A network controller chip gives off 7 W in a server where fans blow air at about 2 m/s and up to 55 °C. It needs a cooler.

Datum: the chip's centre, on the board's upper face; y runs towards the air inlet; sizes in mm.

- A soft thermal pad, 20 x 20, lies on the chip. Its top is at z = 2.
- Four plastic pins hold the cooler down, at x = ±19.3, y = ±18.1, in 3.1 board holes. Their heads are 6.2 across, with undersides at z = 9.5.
- A spring round each pin, 5.5 across and 8 long when free, pushes at 2.75 N/mm. The four together must press with 20 to 50 N.
- Room: x = ±30, y = -30 to 25, up to z = 11.5.
- Mass: 40 g at most.
- Yearly need: 20,000.

The mass limit settles the metal. This shape holds about 10 cm³, which is 28 g in aluminium but 91 g in copper. I extrude 6063-T6, saw it to 50 mm and anodise it black.

The profile is 50 mm wide and 8 mm high, with 21 fins running along the air stream. They taper from 1.0 to 0.8 mm. The gaps are 1.45 mm at the root and 6 mm deep, a ratio of about four that an extrusion die can stand. The surface comes to about 0.013 m².

The base is 2 mm thick, which puts the spring seats at z = 4. Each spring is then squeezed from 8 to 5.5 mm and gives 6.9 N, 28 N in all.

Pockets 7.4 mm across are milled through the fins down to the base, so the springs fit inside and the pin heads dip 0.5 mm in. Holes of 3.1 mm pass the pins. Pockets and holes are all cut from the finned side, in one set-up.

CAD program (FreeCAD, mm):

```python
"""Heat sink.

Origin: the middle of its underside, which lies at (0, -1.9, 2) from the brief's datum.
SINK_Y and PIN_YS count from the board's front edge; the chip's centre is at 80.1 there.
"""

import FreeCAD as App
import Part
from FreeCAD import Vector

SINK_W = 50
SINK_L = 50
SINK_H = 8
SINK_BASE = 2
SINK_Y = 78.2
FINS, FIN_ROOT, FIN_TIP, FIN_R = 21, 1, 0.8, 0.35
PIN_X, PIN_YS, PIN_HOLE, POCKET_D = 19.3, (62, 98.2), 3.1, 7.4
PINS = [(x, y) for y in PIN_YS for x in (-PIN_X, PIN_X)]


def spread(middle, width):
    return middle - width / 2, middle + width / 2


def sink_section():
    pitch, lean = (SINK_W - FIN_ROOT) / (FINS - 1), (FIN_ROOT - FIN_TIP) / 2
    corners = []
    for n in range(FINS):
        left, right = spread((n - (FINS - 1) / 2) * pitch, FIN_ROOT)
        corners += [(left, SINK_BASE), (left + lean, SINK_H), (right - lean, SINK_H), (right, SINK_BASE)]
    outline = [(SINK_W / 2, 0), *corners[-2:0:-1], (-SINK_W / 2, 0), (SINK_W / 2, 0)]
    return Part.Face(Part.makePolygon([Vector(x, -SINK_L / 2, z) for x, z in outline]))


sink = sink_section().extrude(Vector(0, SINK_L, 0))
long_edges = [e for e in sink.Edges if abs(e.Vertexes[0].Y - e.Vertexes[-1].Y) > SINK_L / 2]
sink = sink.makeFillet(FIN_R, long_edges)

for x, y in PINS:
    hole = Part.makeCylinder(PIN_HOLE / 2, SINK_H, Vector(x, y - SINK_Y, 0))
    pocket = Part.makeCylinder(POCKET_D / 2, SINK_H - SINK_BASE, Vector(x, y - SINK_Y, SINK_BASE))
    sink = sink.cut(hole.fuse(pocket))

result = sink.removeSplitter()
Part.show(result)
```
